On an indoor rover, one post on the centre line holds up the nose of the top plate and carries the sensor bracket. Heights count from the deck, on which it stands; the plate rests on it at 199 mm. Against its front face lie a 25 mm wide foot tongue, with 4.5 mm holes at 10.5 and 19.5 mm, and the bracket, with 4.5 mm holes at 53 and 168 mm. Screws for both can only be driven from the front. A 19 mm wide tab of the top plate hangs inside the post's top, with M3 threads at 183 and 190 mm. The sensors weigh about 0.5 kg, some 60 mm ahead of the face. A hand on the plate adds 53 N downward, or about 22 N sideways at 201 mm. Yearly need: 20.

The loads are small: 53 N down, 22 N sideways, and 0.5 kg at 60 mm, about 0.3 N m. What shapes the post is access. The tab needs room inside, and all foot and bracket screws come from the front.

A 25 × 25 × 2 mm channel in 6063-T6, web forward, answers both. The web gives a flat 25 mm face for tongue and bracket, and the open back lets nuts be pressed in. Four 5.4 mm holes take M4 self-clinching nuts, so nobody has to hold a nut inside the channel. Two 3.4 mm holes near the top pass the tab's M3 screws.

The sideways push gives 22 N × 182 mm / 1,180 mm³ = 3.4 MPa at the upper foot screw. The post is sawn to 199 mm and drilled in a jig, with no bending or welding.

The model, in FreeCAD:

```python
"""Front post."""

import FreeCAD as App
import Part
from FreeCAD import Vector

CLEAR = {2.5: 2.9, 3: 3.4, 4: 4.5, 5: 5.5}
CLINCH = {2.5: (4.2, 6.3, 1.5), 3: (4.2, 6.3, 1.5), 4: (5.4, 7.9, 2)}  # hole, body, height of self-clinching nuts
TYRE_D = 146
AXLE_Z = TYRE_D / 2
BODY_H = 58
DECK_Z = AXLE_Z + BODY_H / 2
POST, POST_WALL, POST_L = 25, 2, 199
TAB_SCREW_Z = (292, 285)
TONGUE_SCREW_Z = (112.5, 121.5)
BRACKET_SCREW_Z = (155, 270)


def post_section():
    """A channel with its web on Y = 0, open toward +Y."""
    outer = POST / 2
    inner = outer - POST_WALL
    points = [
        (-outer, 0),
        (outer, 0),
        (outer, POST),
        (inner, POST),
        (inner, POST_WALL),
        (-inner, POST_WALL),
        (-inner, POST),
        (-outer, POST),
        (-outer, 0),
    ]
    return Part.Face(Part.makePolygon([Vector(x, y, 0) for x, y in points]))


def web_hole(radius, z):
    """A cutter through the web at height z."""
    return Part.makeCylinder(radius, POST_WALL + 2, Vector(0, -1, z), Vector(0, 1, 0))


post = post_section().extrude(Vector(0, 0, POST_L))
holes = [web_hole(CLINCH[4][0] / 2, z - DECK_Z) for z in TONGUE_SCREW_Z + BRACKET_SCREW_Z]
holes += [web_hole(CLEAR[3] / 2, z - DECK_Z) for z in TAB_SCREW_Z]
post = post.cut(holes)

result = post
Part.show(result)
```
